On a folding drone, each arm is a carbon tube that ends at an aluminium hinge leaf. This piece joins tube to leaf. The datum is the leaf's outer face, on the tube's axis.

- Tube: 50 mm outside, 46 inside, starting 3 mm from the leaf. On its underside, 44 mm from the leaf, is a 4.5 mm hole for a securing screw.
- Leaf: four M5 screws come through it, 13.5 mm to each side and 12.5 mm above and below the axis, and reach 10.5 mm past its face. A 25 mm hole on the axis is free for 10 mm of its depth, for centring.
- Cables, a hose and plugs pass along the axis and need 21 mm.
- Load: the rotor lifts 210 N, 904 mm from the leaf, thousands of times.
- Wet with spray and rinsing water.
- Make 2,400 a year.

At the leaf the rotor bends the joint with 210 N × 904 mm = 190 N m. Everything here is round, so I turn the plug from 6061-T6 bar and glue it into the tube. Wet carbon corrodes bare aluminium that it touches, so the plug is anodised before gluing, and the glue also covers the tube's end at the collar.

It grips 70 mm of tube. Spread along that length, the moment makes a side pressure of about 6 × 182,000 / (70² × 45.7) = 5 MPa at the ends, gentle for tube and glue. The 45.7 mm diameter leaves 0.15 mm all round for adhesive. An M4 screw through the tube's hole secures the bond.

The first 19 mm are thick, with only the 21 mm passage, and hold the four blind M5 threads. Beyond that I open the bore to 37 mm to save weight; even without the tube's help, the remaining wall would carry 186,000 / 5,340 = 35 MPa. A 3 mm collar of the tube's own diameter sets its distance from the leaf, and a 4 mm pilot centres the plug in the leaf's hole.

The part in CadQuery (millimetres):

```python
"""Root plug. z runs from the leaf's face into the tube; the arm's underside is toward -y."""

import cadquery as cq

TUBE_D = 50
TUBE_BORE = 46
LEAF_T = 22
PILOT_D, PILOT_L = 25, 4
PLUG_SCREW = (13.5, 12.5)
PLUG_COLLAR, PLUG_GRIP, PLUG_FLOOR, PLUG_BORE, PLUG_THROAT = 3, 70, 19, 37, 21
CROSS_BOLT_X = 55
CROSS_BOLT_D = 4
SCREW_D, SCREW_PITCH, SCREW_DEPTH = 5, 0.8, 12
SIDES = (1, -1)


def turned(outline):
    """The solid that an outline of (radius, z) sweeps about z."""
    return cq.Workplane("XZ").polyline(outline).close().revolve(360, (0, 0, 0), (0, 1, 0))


def corners(x, y):
    return [(a * x, b * y) for a in SIDES for b in SIDES]


PLUG_R, PLUG_L = TUBE_BORE / 2 - 0.15, PLUG_COLLAR + PLUG_GRIP
PLUG_OUTLINE = [(PLUG_THROAT / 2 + 0.8, -PILOT_L), (PILOT_D / 2 - 0.55, -PILOT_L), (PILOT_D / 2 - 0.05, 0.5 - PILOT_L), (PILOT_D / 2 - 0.05, 0), (TUBE_D / 2, 0),
                (TUBE_D / 2, PLUG_COLLAR), (PLUG_R, PLUG_COLLAR), (PLUG_R, PLUG_L - 1), (PLUG_R - 1, PLUG_L), (PLUG_BORE / 2, PLUG_L),
                (PLUG_BORE / 2, PLUG_FLOOR), (PLUG_THROAT / 2 + 2, PLUG_FLOOR), (PLUG_THROAT / 2, PLUG_FLOOR - 2), (PLUG_THROAT / 2, 1.5 - PILOT_L)]

plug = turned(PLUG_OUTLINE)

# Blind tapped holes: thread, then the core drilled two pitches deeper, with a drill point
core = (SCREW_D - SCREW_PITCH) / 2
deep = SCREW_DEPTH + 2 * SCREW_PITCH
screw_hole = turned([(0, -0.5), (SCREW_D / 2, -0.5), (SCREW_D / 2, SCREW_DEPTH),
                     (core, SCREW_DEPTH), (core, deep), (0, deep + 0.6 * core)])
for x, y in corners(*PLUG_SCREW):
    plug = plug.cut(screw_hole.translate((x, y, 0)))

# Cross bolt, through the underside wall only
cross_bolt = (
    cq.Workplane("XZ", origin=(0, -TUBE_D / 2, CROSS_BOLT_X - LEAF_T / 2))
    .circle(CROSS_BOLT_D / 2)
    .extrude(-TUBE_D / 2)
)
plug = plug.cut(cross_bolt)

result = plug
```
